- Lifts one corner of a quadcopter; turns anticlockwise seen from above.
- Size class: 10 inch diameter, 5 inch pitch.
- Datum: the motor's seat, a flat face 13 mm across, with the shaft's axis as z.
- Shaft 5 mm, plain for the first 2 mm above the seat, then threaded M5, and ending 16.8 mm above the seat. A 15 mm washer, 1.2 mm thick, and a lock nut 7.1 mm high clamp the hub.
- The next motors stand 324 and 346 mm away. The arm lies 29 mm below the seat.
- Wanted: 43 N of thrust for no more than 0.7 N m, at 14,500 rpm.
- It must run true enough not to shake the camera. Grass strikes are common.
- 24,000 a year of this hand.

Three twisted blades with a thin section can only be moulded at this number, and PA6-GF30 gives them stiffness while it survives grass better than a brittle plastic.

Seen from above, the blade is widest, about 21 mm, a third of the way out. Thickness falls from 3.8 mm at the root to 1 mm at the tip, where the speed is 193 m/s and weight pulls hardest on the rest. True 5-inch pitch would set the blade at 53° near the hub and make it 22 mm tall there. I hold the slope to 0.42, reached at a radius of 48 mm; the inner part lifts little anyway.

The hub is 17 mm across and 8 mm high, so nut, washer and hub take 16.3 of the shaft's 16.8 mm. Six blind holes core it out. Between and above the blades, its side narrows upward by 0.5°. Under them the mould's lower half forms that side, up to 6.7 mm high, and the same slope would be an undercut of 0.06 mm; so there the side narrows toward the seat by 0.5°, to a radius of 8.36 mm. The bore is reamed to 5.03 mm after moulding, which centres the propeller on the shaft and removes the gate as well. Thrust and torque are to be confirmed by test.

The model, in build123d:

```python
"""CCW propeller."""

import math
from build123d import *

BLADE = [(6, 5, -5, 3.8), (15, 8, -8.6, 3.4), (25, 10, -10.5, 2.9), (37, 10.8, -10.2, 2.6), (52, 11.2, -8.8, 2.3), (70, 11.4, -7.1, 2),
         (88, 10.5, -5.6, 1.7), (103, 8.4, -4.3, 1.4), (115, 5.5, -3.4, 1.2), (122, 3, -3, 1.1), (127, 0.2, -2.8, 1)]
PITCH, STEEPEST, CONING, CAMBER, LAND = 127, 0.42, 0.025, 0.05, 0.7  # 43 N and 0.7 N m at 14,500 rpm
PROP_HUB = 17
PROP_H = 8
HUB_DRAFT = 0.5
BLADE_Z = 4.3
PROP_BORE = 5.03
UP = (Align.CENTER, Align.CENTER, Align.MIN)
DOWN = (Align.CENTER, Align.CENTER, Align.MAX)


def camber_point(row, f, hand):
    """The point of the blade's mean line at f of the chord behind the leading edge."""
    r, lead, trail, _ = row
    y = lead + (trail - lead) * f
    slope = min(PITCH / (2 * math.pi * r), STEEPEST)
    return Vector(r, hand * y, BLADE_Z + CONING * r + slope * y + 4 * CAMBER * (lead - trail) * f * (1 - f))


def aerofoil(row, hand):
    stations, fullness = (0, 0.08, 0.3, 0.55, 0.8, 1), (0, 0.55, 1, 0.84, 0.44, 0)
    upper, lower = ([camber_point(row, f, hand) + Vector(0, 0, side * (LAND + (row[3] - LAND) * k) / 2) for f, k in zip(stations, fullness)] for side in (1, -1))
    return Face(Wire([Edge.make_spline(upper, parameters=list(stations)), Edge.make_line(upper[-1], lower[-1]),
                      Edge.make_spline(lower, parameters=list(stations)), Edge.make_line(lower[0], upper[0])]))


hand = 1

draft = PROP_H * math.tan(math.radians(1))
with BuildPart() as blade:
    loft([aerofoil(row, hand) for row in BLADE])
lean = PROP_H * math.tan(math.radians(HUB_DRAFT))
with BuildPart() as relief:  # under a blade the mould's lower half forms the hub's side, so there it narrows toward the seat
    corners = [(0, -0.02), (0, 1.02), (1, 1.02), (1, -0.02)]  # row and f: a little past the blade's edges
    extrude(Face(Wire.make_polygon([camber_point(BLADE[k], f, hand) for k, f in corners])), PROP_H, dir=(0, 0, -1))
    with Locations((0, 0, PROP_H)):
        Cone(PROP_HUB / 2 - 3 * lean, PROP_HUB / 2 - lean, 2 * PROP_H, align=DOWN, mode=Mode.SUBTRACT)
with BuildPart() as prop:
    Cone(PROP_HUB / 2, PROP_HUB / 2 - PROP_H * math.tan(math.radians(HUB_DRAFT)), PROP_H, align=UP)
    with PolarLocations(0, 3):
        add(relief.part, mode=Mode.SUBTRACT)  # before the blades, which cover its upper end
        add(blade.part)
    Hole(PROP_BORE / 2)  # M5 shaft; reamed, which also takes out the gate
    with Locations((0, 0, PROP_H)):  # the hub is cored out
        with PolarLocations(5.4, 6, 30):
            Cone(1.3 - draft, 1.3, PROP_H - 2, align=DOWN, mode=Mode.SUBTRACT)

result = prop.part
```
